Inside a robot's wrist, this part centres the fork on the reducer that turns it, and carries the front bearing of a drive tube on the same axis. Measured forward from the reducer's output face, the reducer has a recess 45 mm across and 3 mm deep behind that face, and the fork has a 45 mm bore running 47 mm ahead of it. The bearing is 17 × 26 × 5 mm with its front at 22 mm; behind it the tube is 18 mm across, and the rim of a mitre gear turns 1 mm ahead of it. The tube runs at up to 4,400 rpm and the gear pushes sideways with about 110 N. Forty are needed yearly.

One plain cylinder can do both jobs if it bridges the joint. It is 44.95 mm across and 24.7 mm long: 3 mm sit in the reducer's recess and the rest in the fork's bore, with 0.05 mm of play in each. Retaining compound fixes it to the reducer.

The load is light, so 6061-T6 is enough. It is turned from bar, with the rim and the bearing's pocket cut in one holding, since any error between them would put the gear off centre.

The pocket is 26.02 mm across, for a bonded outer ring, and 4.7 mm deep. The bearing stands 0.3 mm proud, which leaves 1.3 mm between disc and gear. The 23 mm bore behind leaves a shoulder under the outer ring and clears the tube by 2.5 mm all round.

CAD program (build123d, mm):

```python
"""Bearing disc."""

import math
from collections import namedtuple
from functools import cache
from build123d import *

BEARINGS = {6800: (10, 19, 5), 6803: (17, 26, 5), 6805: (25, 37, 7), 6901: (12, 24, 6), 6902: (15, 28, 7), 6903: (17, 30, 7)}  # sealed, clearance C3
LEAD_IN = 0.5
SLIP = 0.05
BONDED = 0.02  # a bearing's outer ring slips into its seat and is held by retaining compound
Wave = namedtuple("Wave", "od flange pcd screw body depth out_d out_z out_pcd out_n bore end_d end_pcd pilot")
A4_WAVE = Wave(115, 9, 102, 4, 90, 27.5, 84, 21, 72, 16, 29, 42, 35.5, 45)
A4_SEAT = -158
CROSS_X = -90
Bevel = namedtuple("Bevel", "module face front back bore key")
TUBE_BEVEL = Bevel(2, 8, 16, 25, 17, 3)


def corner_wire(points, cut):
    """A closed outline; a third number rounds that corner, or chamfers it if cut."""
    corners = []
    for before, here, after in zip(points[-1:] + points[:-1], points, points[1:] + points[:1]):
        p, size = Vector(here[:2]), here[2] if len(here) > 2 else 0
        a, b = (Vector(before[:2]) - p).normalized(), (Vector(after[:2]) - p).normalized()
        half = math.radians(a.get_angle(b)) / 2
        back = size if cut or not size else size / math.tan(half)
        middle = p + (a + b).normalized() * (size / math.sin(half) - size) if size and not cut else None
        corners.append((p + a * back, middle, p + b * back))
    edges = []
    for (start, middle, end), (following, _, _) in zip(corners, corners[1:] + corners[:1]):
        if (end - start).length > 1e-6:
            edges.append(Edge.make_line(start, end) if middle is None else Edge.make_three_point_arc(start, middle, end))
        if (following - end).length > 1e-6:
            edges.append(Edge.make_line(end, following))
    return Wire(edges)


def shape(points, plane=Plane.XY, cut=False):
    """A sketch with rounded corners, facing the way its plane does."""
    face = Face(corner_wire(list(points), cut))
    return (face if face.normal_at().Z > 0 else -face).moved(plane.location if isinstance(plane, Plane) else plane)


def turned(points, place=Location(), mode=Mode.ADD, cut=True):
    """Revolves (radius, z, chamfer) about the place's z; with cut=False the third number is a radius."""
    revolve(shape(points, place * Plane.XZ.location, cut), Axis(place), mode=mode)


def housing(number):
    """Diameter and depth of the seat for a bearing's outer ring."""
    return BEARINGS[number][1] + BONDED, BEARINGS[number][2]


A4_FACE, DISC_FRONT = A4_SEAT + A4_WAVE.out_z, CROSS_X - TUBE_BEVEL.back


@cache
def make_bearing_disc():
    """Centres the fork on its reducer and carries the drive tube's front bearing.
    z runs forward from the wrist's centre, so the reducer's output face lies at z = -137."""
    outer, width = housing(6803)
    with BuildPart() as disc:
        r = (A4_WAVE.pilot - SLIP) / 2
        turned([(11.5, A4_FACE - 3), (r, A4_FACE - 3, LEAD_IN), (r, DISC_FRONT - 0.3, LEAD_IN), (outer / 2, DISC_FRONT - 0.3, LEAD_IN), (outer / 2, DISC_FRONT - width), (11.5, DISC_FRONT - width)])
    return disc.part


result = make_bearing_disc()
```
